We need a small emblem for the chest of a toy robot, in the accent colour, which changes between editions. It sits on the white chest shell, which is nearly flat there but leans back some 21° from upright, and shows through a silver plate that is screwed on over the shell. Round the emblem the plate's front stands 2.5 mm above the shell. The plate's opening will be cut to suit your outline, and the emblem goes into the plate from behind.

Heights are from the floor. The bezel of a sensor window ends at 199 mm, and the plate's raised face ends at 211.9 mm. The plate's wings begin 11.5 mm to each side of the middle.

Children will pick at it with their nails, and it must never come off as a small part. Quantity: 200,000 a year.

The colour must last and change between editions, so the badge is a separate moulding in coloured ABS, not a painted area.

A part this small shouldn't depend on cement where children pick at it. I give it a flange that is 0.9 mm wider than the face all round and 1 mm thick. The plate covers the flange and the shell backs it, so the badge can't come out while the plate is on.

The face is a trapezoid 6.8 mm high, 6.2 mm wide below and 7.4 mm above. It ends about 3 mm above the shell, so it stands some 0.5 mm proud of the plate and catches the eye, but gives a nail little to lift. Its back follows the shell with 0.05 mm to spare, so that it doesn't hold the plate off. The flange is out of sight, so the gate goes there.

The model, in build123d:

```python
"""Badge. Its flange is trapped under the chest plate."""

import math
from functools import cache
from itertools import accumulate
from typing import NamedTuple
from build123d import *

KNEE_Z = 91
DRAFT = 1.5
SEAM = 0.05  # the badge's back stands this far off the shell, as the rim of each chest half does off the parting


class Form(NamedTuple):
    """A skin, lofted through rows. pull: the axis along which its halves part. edge: how far its corners are rounded.
    crown: the bulge of its broad side. lean: its draft. flat: creased at each row. taper: how much narrower it is behind."""
    rows: tuple
    pull: str
    edge: float = 1.5
    crown: float = 0.4
    lean: float = 3
    flat: bool = False
    splay: float = 0
    taper: float = 0


def across(rows, side):
    """Rows (z, half width, front depth, back depth, ...) as those of the front (-1) or of the back (1), whose corners are squarer."""
    cuts = lambda rest: rest if len(rest) == 1 else [max(c * 0.62, 3) if side > 0 else c for c in rest] * 2
    return tuple((z, -w, w, back if side > 0 else front, *cuts(rest)) for z, w, front, back, *rest in rows)


def mirrored(half):
    """A whole outline from its half on the +x side."""
    return (*half, *((-x, z) for x, z in half[::-1] if x))


CHEST = ((164, 23.3, 20.5, 16.5, 10, 10), (168, 26, 22.3, 18, 11, 11), (178, 31.7, 25.6, 20.5, 8, 11), (187, 34, 27.6, 22, 6.5, 10), (193, 34.8, 27.7, 22.5, 6.5, 10), (203, 32.3, 25.4, 22.5, 6.5, 9),
         (212, 29.6, 20.3, 20, 6.5, 7), (216.5, 27.6, 13.8, 15, 6, 4.5), (219.2, 23.6, 8.5, 9.5, 4, 3))
CHEST_FORM = {s: Form(across(CHEST, s), "y", edge=2.5, crown=3 if s < 0 else 1.5) for s in (-1, 1)}
BADGE = mirrored(((0, 200.2), (3.1, 200.2), (3.7, 207), (0, 207)))


def half_outline(form, row):
    """The corners (along the parting, along the pull) of a row's half section."""
    if len(row) == 5:  # an oval
        _, v0, v1, h, n = row
        turns = [math.radians(t) for t in (0, 9, 27, 48, 69, 90, 111, 132, 153, 171, 180)]
        grow = (1, 1.008, 1.017, 1.022, 1.02, 1.014, 1.02, 1.022, 1.017, 1.008, 1)
        ring = [(math.cos(t) * r, math.sin(t) * r) for t, g in zip(turns, grow) for r in [g * (abs(math.cos(t)) ** n + math.sin(t) ** n) ** (-1 / n)]]
        return [((v0 + v1) / 2 - (v1 - v0) / 2 * c * (1 - 0.05 * s), h * s) for c, s in ring]
    _, v0, v1, h, a0, b0, a1, b1 = row
    h0, h1, lean = h - form.crown, h - form.crown - form.taper, math.tan(math.radians(form.lean))
    return [(v0, 0), (v0 + lean * (h0 - b0), h0 - b0), (v0 + a0, h0), ((v0 + a0 + v1 - a1) / 2, h - form.taper / 2), (v1 - a1, h1), (v1 - lean * (h1 - b1), h1 - b1), (v1, 0)]


def through(rows, count):
    """So many rows at even steps, on curves that pass through the given ones and never overshoot them."""
    steps = [math.hypot(b[0] - a[0], max(abs(v - u) for u, v in zip(a[1:4], b[1:4]))) for a, b in zip(rows, rows[1:])]
    rates = [[(v - u) / h for u, v in zip(a, b)] for a, b, h in zip(rows, rows[1:], steps)]
    slopes = [rates[0], *([2 * p * q / (p + q) if p * q > 0 else 0 for p, q in zip(a, b)] for a, b in zip(rates, rates[1:])), rates[-1]]
    starts, out = [0, *accumulate(steps)], []
    for i in range(count):
        s = i * starts[-1] / (count - 1)
        k = max(j for j in range(len(steps)) if starts[j] <= s)
        t, h = (s - starts[k]) / steps[k], steps[k]
        out.append([(1 + 2 * t) * (1 - t) ** 2 * a + t * (1 - t) ** 2 * h * p + t * t * (3 - 2 * t) * b + t * t * (t - 1) * h * q for a, b, p, q in zip(rows[k], rows[k + 1], slopes[k], slopes[k + 1])])
    return out


def inset(nets, wall, closed):
    """Sections (level, corners) moved in by a wall's thickness, square to the skin."""
    out = []
    for k, (level, corners) in enumerate(nets):
        moved, n = [], len(corners)
        for j, p in enumerate(map(Vector, corners)):
            sides = [(Vector(corners[(i + 1) % n]) - Vector(corners[i])).normalized() for i in (j - 1, j) if closed or 0 <= i < n - 1]
            way = Vector(sides[0].Y + sides[-1].Y, -sides[0].X - sides[-1].X).normalized() * (-1 if closed else 1)
            if len(sides) == 1:
                way = Vector(math.copysign(1, way.X), 0)
            slopes = [math.hypot(1, (Vector(near[j]) - p).dot(way) / (at - level)) for at, near in nets[max(k - 1, 0):k] + nets[k + 1:k + 2]]
            moved.append(tuple(p + way * wall * min(sum(slopes) / len(slopes), 3) / abs(way.cross(sides[0]).Z))[:2])
        out.append((level, moved))
    return out


def between(nets, low, high):
    """The sections from one level to another; the outermost are moved there."""
    def at(level):
        k = min(max(sum(n[0] <= level for n in nets) - 1, 0), len(nets) - 2)
        t = min(max((level - nets[k][0]) / (nets[k + 1][0] - nets[k][0]), -0.3), 1.3)
        return level, [(a + (c - a) * t, b + (d - b) * t) for (a, b), (c, d) in zip(nets[k][1], nets[k + 1][1])]
    return [at(low), *(n for n in nets if low + 0.3 < n[0] < high - 0.3), at(high)]


def rounded_curve(points, edge):
    """One smooth curve along a polygon, with its corners rounded over a length."""
    poles = [points[0]]
    for a, b in zip(points, points[1:]):
        f = min(edge / (b - a).length, 1 / 3)
        poles += [a + (b - a) * f, b + (a - b) * f, b] if edge else [b]
    return Edge.make_bspline(poles, [0, 0, 0, *range(len(poles) - 2), *[len(poles) - 3] * 3], 3)


def spot(pull, u, v, z):
    """The point u along the pull, v along the parting and z high."""
    return Vector({"x": (u, v, z), "y": (v, u, z), "z": (v, z, u)}[pull])


def parting(form, side, off=0):
    """The plane where a form's halves meet, facing that side."""
    return Plane(spot(form.pull, side * off, 0, KNEE_Z), z_dir=spot(form.pull, side, 0, side * form.splay))


@cache
def skin(form, side, wall=0, seam=SEAM):
    """The half of a form on one side of its parting. With a wall: the room inside it; with a negative one: the skin raised by so much."""
    closed = isinstance(form.rows[0][1], tuple)
    rows = form.rows if form.flat else through(form.rows, 3 * len(form.rows))
    nets = [(r[0], list(r[1]) if closed else half_outline(form, r)) for r in rows]
    if wall:
        low, high = nets[0][0] + (-1 if closed else wall), nets[-1][0] - wall
        nets = between(inset(nets, wall, closed), low, high)
        if not form.flat:
            nets = [(r[0], list(zip(r[4::2], r[5::2]))) for r in through([(z, c[0][0], c[-1][0], c[len(c) // 2][1], *(v for p in c for v in p)) for z, c in nets], len(rows))]
    wires = []
    for level, corners in nets:
        if closed:
            wires.append(rounded_polygon([spot("y", side * level, v, z) for v, z in corners], form.edge))
            continue
        tilt = math.tan(math.radians(DRAFT)) * (1 - 2 * (level - nets[0][0]) / (nets[-1][0] - nets[0][0]))  # draft on both ends
        ends = [(p[0] - (q[0] - p[0]) / q[1], -1) for p, q in (corners[:2], corners[:-3:-1])]
        points = [spot(form.pull, side * u + form.splay * (KNEE_Z - level), v, level + tilt * u) for v, u in (ends[0], *corners[1:-1], ends[1])]
        wires.append(Wire([rounded_curve(points, form.edge * (len(form.rows[0]) > 5)), Edge.make_line(points[-1], points[0])]))
    return Solid.make_loft(wires, form.flat).split(parting(form, side, seam if wall <= 0 else -0.5))


def grown(outline, by):
    """A polygon moved outward all round."""
    area = sum(a[0] * b[1] - a[1] * b[0] for a, b in zip(outline, (*outline[1:], outline[0])))
    return inset([(0, outline), (1, outline)], -by if area > 0 else by, True)[0][1]


def rounded_polygon(points, edge):
    """A polygon with an arc in each corner, which begins so far before the corner."""
    arcs = []
    for a, p, b in zip(points[-1:] + points, points, points[1:] + points[:1]):
        if (a - p).cross(b - p).length < 1e-6:
            continue
        reach = min(edge, 0.42 * (a - p).length, 0.42 * (b - p).length)
        arcs.append(Edge.make_tangent_arc(p + (a - p).normalized() * reach, p - a, p + (b - p).normalized() * reach))
    return Wire([e for arc, after in zip(arcs, arcs[1:] + arcs[:1]) for e in (arc, Edge.make_line(arc @ 1, after @ 0))])


def prism(outline, pull, start, end, draft=DRAFT, edge=0, true=None):
    """An outline (along the parting, high) drawn along the pull. It narrows from start to end by the draft, and has its given size at start, or at true."""
    slope, true = math.tan(math.radians(draft)) * math.copysign(1, end - start), start if true is None else true
    a, b = ([spot(pull, u, v, z) for v, z in grown(outline, (true - u) * slope)] for u in (start, end))
    if edge:
        return Solid.make_loft([rounded_polygon(ring, edge) for ring in (a, b)], True)
    sides = [(a[k - 1], a[k], b[k], b[k - 1]) for k in range(len(a))]
    return Solid(Shell([Face(Wire.make_polygon(ring)) for ring in (a, b, *sides)])).fix()


def relief(form, side, rise, outline, depth, edge=0, start=2):
    """A panel that stands proud of a skin; it has its outline at that depth along the pull."""
    return skin(form, side, -rise) & prism(outline, form.pull, side * start, side * (depth + 12), edge=edge, true=side * depth)


FRONT = CHEST_FORM[-1]


def badge_body(play=0):
    return relief(FRONT, -1, 3, grown(BADGE, play), 27, start=20) + relief(FRONT, -1, 1.05 + play, grown(BADGE, 0.9 + play), 27, start=20)


with BuildPart() as badge:
    add(badge_body())
    add(skin(FRONT, -1, -SEAM), mode=Mode.SUBTRACT)

result = badge.part
```
